A horizontal vacuum chamber rests on two supports, one toward each end. Design the upright piece between the chamber and its bolted sole. Dimensions are from the chamber's axis.

- The chamber's outer skin is a 304L water jacket, only 4 mm thick, with an outside radius of 642 mm.
- Inside the jacket, and 1 mm clear of it, rings of 19 mm square bar on the 8 mm inner shell take up the load. One is in line with the rear support, but open over the lowest 28° to let the water through; the other stands 32 mm behind the middle of the front one.
- The sole is a flat stainless strip, 76 mm wide, whose upper face lies 778 mm below the axis.
- M16 bolts with 24 mm hexagon heads hold the sole down, 470 mm to each side. A spanner must reach them.
- Chamber, door, hot zone, blower, valve, diffusion pump, water and work weigh up to 3.4 t by estimate. Allow for one support taking it all, which is 33 kN.
- The skin stays near water temperature.
- 24 a year.

The thin jacket decides the shape: the load must be spread along it. I use a 304L plate, 15 mm thick, on a pad of the same steel, 8 mm thick and rolled to the jacket's 642 mm radius. The plate is cut by laser to the pad's outside radius, 650 mm, and welded to it. Being the same steel as the jacket, the pad can be welded to that.

The plate rises to 490 mm below the axis, so it cradles about 82° of the circumference, an arc some 930 mm long. With all the weight on one support, the edge carries on average 33,000 / (930 × 15) = 2.4 MPa. At the rear support the ring's opening takes some 320 mm out of the arc, and the other 610 mm carry 33,000 / (610 × 15) = 3.6 MPa.

That is easy for the plate, but it would be too much for the bare jacket at the front support. Even once the jacket has settled on the ring, it would have to carry 33,000 / 930 = 35.5 N/mm across the 15 mm between plate and ring, and bend at 6 × 35.5 × 15 / 4² = 200 MPa; 304L may yield at 170 MPa. The pad alone bends at 6 × 35.5 × 15 / 8² = 50 MPa. It is 100 mm wide, to reach over the front ring, whose far edge is 32 + 9.5 = 41.5 mm from the plate's middle. It runs some 60 mm past each end of the arc, so that the plate's tips don't press on the bare jacket.

The plate is 880 mm wide. That reaches past the ends of the arc, which are 427 mm out, and still leaves 16 mm to the corners of the bolt heads.

Under the chamber's lowest point the plate is only 128 mm high, so at 15 mm thick it stands without ribs. Beside the two 110 mm holes 660 mm of width remains, and the stress is 33,000 / (660 × 15) = 3.3 MPa.

The model, in FreeCAD:

```python
"""Saddle."""

import FreeCAD as App
import Part
from FreeCAD import Vector

DECK = 735
AXIS_Z = 1525
BORE_R = 610
WALL = 8
WATER_GAP = 20
JACKET_T = 4
JACKET_IN = WALL + WATER_GAP
JACKET_R = BORE_R + JACKET_IN + JACKET_T
SADDLE_W = 880
SADDLE_T = 15
SOLE_T = 12
PAD_T = 8
PAD_W = 100
PAD_ARC = 93  # degrees
Y = Vector(0, 1, 0)

bottom = DECK + SOLE_T - AXIS_Z
saddle = Part.makeBox(SADDLE_W, SADDLE_T, -490 - bottom,
                      Vector(-SADDLE_W / 2, -SADDLE_T / 2, bottom))
# The pad lies between plate and jacket; it is made about z, and turned to lie under the chamber
pad = Part.makeCylinder(JACKET_R + PAD_T, PAD_W, Vector(0, 0, -PAD_W / 2),
                        Vector(0, 0, 1), PAD_ARC)
pad.rotate(Vector(0, 0, 0), Vector(0, 0, 1), -90 - PAD_ARC / 2)
pad.rotate(Vector(0, 0, 0), Vector(1, 0, 0), 90)
jacket = Part.makeCylinder(JACKET_R, 2 * PAD_W, Vector(0, -PAD_W, 0), Y)
holes = [Part.makeCylinder(110 / 2, 2 * SADDLE_T, Vector(s * 320, -SADDLE_T, -675), Y)
         for s in (-1, 1)]

result = saddle.fuse(pad).cut([jacket] + holes).removeSplitter()
Part.show(result)
```
